A stainless plate, 128 x 169 x 0.8 mm and about 140 g, hangs face down in a bed under a plastic carrier and is pulled off a wet gel stack with an estimated 7 N; this part holds it there and seals its edge. With z = 0 at the plate's wet face and z up into the carrier, the carrier is 142 x 184 mm and 3.3 mm thick, has 3 mm holes at (±67.5, ±22), (±67.5, ±66) and (±37, ±88.5), and is cut back over 61 mm at both ends beyond y = ±88 and over 14 mm at x = ±50 beyond y = -89; two 12 mm contact tabs rise at x = ±22 at the +y end. The bed is 0.8 mm deep and leaves 1 mm of room round the plate and its tabs. At least 110 x 145 mm of the plate stays bare, and when no stack is in, another seal comes up to z -1.1. For 3,000 cassettes a year, washed with water and ethanol.

The plate must stay on the carrier without screws or glue in the buffer. I mould a TPE frame over its edge and through the carrier.

The frame laps 3 mm over the plate and leaves 122 x 163 mm bare. It is 1 mm high, so it stays 0.1 mm clear of the seal below when the cassette is empty. Outside it ends 1 mm within the carrier's edge and follows the cut-backs at both ends, which keeps the tabs free.

The rubber runs through all twelve holes and forms a 5 mm head, 1 mm high, behind each. These rivets hold by shape, so no bond to steel is needed. Plate weight and suction make about 8 N, or 0.7 N on each 3 mm stem: 0.1 MPa. The rubber also fills the room round the plate, and yields when the plate warms and grows.

CAD program (FreeCAD, mm):

```python
"""Lid ridge."""

from math import radians, sqrt, tan

import FreeCAD as App
import Part
from FreeCAD import Vector

DRAFT = 1
SKIN = 2.5
PINS_X = (-22, -4.5, 4.5, 22)
FRONT_SCREWS = [(-50, 32), (50, 32)]
PLATE_W, PLATE_L, PLATE_T, PLATE_R, TAB_Y, TAB_BEND, TAB_R = 128, 169, 0.8, 5, 91.5, 1.6, 2.5
CATHODE_TABS = ([PINS_X[0], PINS_X[3]], 12, 19)
PLATE_PLAY = 1
LAP = 3
GASKET_T = 1
KEY_D = 3
CARRIER_W, CARRIER_L, NOTCH_W, NOTCH_Y = 142, 184, 61, 88
RIVETS = [(i * x, j * y) for x, y in ((67.5, 22), (67.5, 66), (37, 88.5)) for i in (-1, 1) for j in (-1, 1)]
CARRIER_T = PLATE_T + SKIN


def outline(width, length, radius, z):
    """A rounded rectangle, centred on the z axis."""
    x, y = width / 2 - radius, length / 2 - radius
    corners = ((x, y, 0), (-x, y, 90), (-x, -y, 180), (x, -y, 270))
    arcs = [Part.makeCircle(radius, Vector(cx, cy, z), Vector(0, 0, 1), a, a + 90) for cx, cy, a in corners]
    edges = []
    for arc, following in zip(arcs, arcs[1:] + arcs[:1]):
        edges += [arc, Part.makeLine(arc.Vertexes[-1].Point, following.Vertexes[0].Point)]
    return Part.Wire(edges)


def prism(width, length, z0, z1, radius, draft=DRAFT):
    """A drafted block, width x length at z0, that narrows toward z1."""
    base = outline(width, length, radius, z0)
    if not draft:
        return Part.Face(base).extrude(Vector(0, 0, z1 - z0))
    inset = abs(z1 - z0) * tan(radians(draft))
    return Part.makeLoft([base, outline(width - 2 * inset, length - 2 * inset, radius - inset, z1)], True, True)


def peg(d, z0, z1, draft=DRAFT):
    """A drafted boss or core pin that stands on z0 and is d across at its tip, z1."""
    base, axis, h = Vector(0, 0, z0), Vector(0, 0, z1 - z0), abs(z1 - z0)
    if not draft:
        return Part.makeCylinder(d / 2, h, base, axis)
    return Part.makeCone(d / 2 + h * tan(radians(draft)), d / 2, h, base, axis)


def bent(points, thickness, width, inner):
    """Sheet along the middle line points (y, z), bent up once at an inner radius."""
    (start, z), (y, _), (_, top) = points
    t, outer = thickness / 2, inner + thickness
    cy, cz = y - t - inner, z + t + inner  # centre of the bend

    def at(py, pz):
        return Vector(-width / 2, py, pz)

    def middle(r):
        return at(cy + r * sqrt(0.5), cz - r * sqrt(0.5))

    profile = Part.Wire([
        Part.makeLine(at(start, z - t), at(cy, z - t)),
        Part.Arc(at(cy, z - t), middle(outer), at(y + t, cz)).toShape(),
        Part.makeLine(at(y + t, cz), at(y + t, top)),
        Part.makeLine(at(y + t, top), at(y - t, top)),
        Part.makeLine(at(y - t, top), at(y - t, cz)),
        Part.Arc(at(y - t, cz), middle(inner), at(cy, z + t)).toShape(),
        Part.makeLine(at(cy, z + t), at(start, z + t)),
        Part.makeLine(at(start, z + t), at(start, z - t)),
    ])
    return Part.Face(profile).extrude(Vector(width, 0, 0))


def bed(places, width):
    """The recess in which an electrode lies, free to grow with the heat."""
    plate = prism(PLATE_W + 2 * PLATE_PLAY, PLATE_L + 2 * PLATE_PLAY, 0, PLATE_T, PLATE_R + PLATE_PLAY, 0)
    w = width + 2 * PLATE_PLAY
    tabs = [Part.makeBox(w, TAB_Y + PLATE_PLAY, PLATE_T, Vector(x - w / 2, 0, 0)) for x in places]
    return plate.multiFuse(tabs).removeSplitter()


def electrode(places, width, height):
    """A plate with contact tabs bent up behind it."""
    y, z = TAB_Y - PLATE_T / 2, PLATE_T / 2
    plate = prism(PLATE_W, PLATE_L, 0, PLATE_T, PLATE_R, 0)
    tab = bent([(PLATE_L / 2, z), (y, z), (y, height)], PLATE_T, width, TAB_BEND)
    s = plate.multiFuse([tab.translated(Vector(x, 0, 0)) for x in places]).removeSplitter()
    tips = [e for e in s.Edges if e.CenterOfMass.z > height - 0.01 and e.Length < PLATE_T + 0.01]
    return s.makeFillet(TAB_R, tips)


def make_cathode():
    return electrode(*CATHODE_TABS)


def bare_face():
    """What the rubber leaves free of an electrode."""
    return prism(PLATE_W - 2 * LAP, PLATE_L - 2 * LAP, -GASKET_T, GASKET_T, 4, 0)


def notches():
    """The carrier's ends are cut back for the contact tabs, which its corners guard, and for the heads of the front's screws."""
    tabs = [Part.makeBox(NOTCH_W, 10, CARRIER_T + GASKET_T, Vector(-NOTCH_W / 2, y, -GASKET_T))
            for y in (-NOTCH_Y - 10, NOTCH_Y)]
    screw = prism(14, 10, -GASKET_T, CARRIER_T, 2, 0)
    return tabs + [screw.translated(Vector(x, -NOTCH_Y - 6, 0)) for x, _ in FRONT_SCREWS]


gasket = prism(CARRIER_W - 2, CARRIER_L - 2, 0, -GASKET_T, PLATE_R + 2)
ridge = gasket.fuse(bed(*CATHODE_TABS[:2])).removeSplitter()
ridge = ridge.cut([bare_face(), make_cathode(), *notches()])

pegs = []
for x, y in RIVETS:
    for s in (peg(KEY_D, 0, CARRIER_T, 0), peg(5, CARRIER_T, CARRIER_T + GASKET_T)):
        pegs.append(s.translated(Vector(x, y, 0)))

result = ridge.multiFuse(pegs).removeSplitter()
Part.show(result)
```
